Design the pin on which an arm lever turns, in a shoulder support worn against sweat. At one end it enters a 10 mm seat, 7 mm deep, in an aluminium link. An M5 × 12 button screw comes from behind through the seat's 3 mm floor and holds it.

The lever is 16 mm thick and has two greased acetal bushes for a 10 mm pin, each with a flange outside the lever. The inner flange is 1 mm thick. The outer flange is 3.5 mm thick and has a recess 14.5 mm across and 2.5 mm deep, which leaves a 1 mm floor, and about 1 mm above the flange's top sweeps a cord guide, which the pin must not touch. The lengths in this stack can add up to 0.28 mm of scatter, and the lever must never bind.

The cord tilts the lever with up to 11 N m. The pin has to be held from the outside while the screw is tightened. 200 a year.

Stainless 303 resists sweat and turns well, so the pin is turned from bar. The shank is 9.98 mm across.

Its length under the head is 7 + 1 + 16 + 1 = 25 mm, plus 0.3 mm of end play. That covers the 0.28 mm of scatter, so the lever always turns. The head is 14 mm across and 2 mm thick. With the play it ends 2.3 mm above the recess floor, inside the 2.5 mm depth. At the worst scatter it stands 0.08 mm proud, with a 1 mm chamfer on its edge, and still clears the guide.

The M5 thread is 11 mm deep, for the 9 mm of screw that passes the seat's floor. At the seat's mouth the bored shank has a modulus of about 91 mm³, so 11 N m gives 120 MPa, half of what 303 bears before it yields. A broached 4 mm hexagon in the head takes the holding key.

The part in CadQuery (millimetres):

```python
"""Hinge pin."""

import math
import cadquery as cq

CORE = {3: 2.5, 4: 3.3, 5: 4.2, 6: 5, 8: 6.8}  # tap drills
KEY_DEPTH, KEY_DRILL = 3.5, 5.5  # broached hexagon sockets
HINGE_D, HINGE_PLAY, HINGE_SEAT, HINGE_HEAD_D, HINGE_HEAD_T = 10, 0.02, 7, 14, 2
HINGE_FLOAT = 0.3  # the lever's end play under the pin's head
HINGE_TAP, HINGE_DRILL, HINGE_KEY = 11, 13, 4
BUSH_FLANGE_T = 1
LEVER_T = 16
HINGE_PIN_L = HINGE_SEAT + LEVER_T + 2 * BUSH_FLANGE_T + HINGE_FLOAT
HINGE_SHANK, HINGE_TOP = HINGE_D - HINGE_PLAY, HINGE_PIN_L + HINGE_HEAD_T


def tan(degrees):
    return math.tan(math.radians(degrees))


def turned(*corners):
    """A solid of revolution about z through these corners, (diameter, z)."""
    return (
        cq.Workplane("XZ")
        .polyline([(d / 2, z) for d, z in corners])
        .close()
        .revolve(360, (0, 0, 0), (0, 1, 0))
    )


def drill_point(d):
    return d / 2 / tan(59)


def drilled(d, depth):
    """The room of a blind hole that goes down from z = 0, with its drill's point."""
    return turned((0, 0), (d, 0), (d, -depth), (0, -depth - drill_point(d)))


def tapped(d, depth, core_depth):
    """The same, with a thread."""
    return turned((0, 0), (d, 0), (d, -depth), (CORE[d], -depth), (CORE[d], -core_depth), (0, -core_depth - drill_point(CORE[d])))


def key_socket(size):
    """The room of a hexagon socket that goes down from z = 0, with room for the broach's chips."""
    return (
        cq.Workplane("XY")
        .polygon(6, size / math.cos(math.radians(30)))
        .extrude(-KEY_DEPTH)
        .union(drilled(size, KEY_DRILL))
    )


HINGE_PIN_CORNERS = [
    (0, 0), (HINGE_SHANK - 1, 0), (HINGE_SHANK, 0.5), (HINGE_SHANK, HINGE_PIN_L), (HINGE_HEAD_D, HINGE_PIN_L), (HINGE_HEAD_D, HINGE_TOP - 1), (HINGE_HEAD_D - 2, HINGE_TOP), (0, HINGE_TOP),
]

pin = (
    turned(*HINGE_PIN_CORNERS)
    .cut(tapped(5, HINGE_TAP, HINGE_DRILL).rotate((0, 0, 0), (1, 0, 0), 180))
    .cut(key_socket(HINGE_KEY).translate((0, 0, HINGE_TOP)))
)

result = pin
```
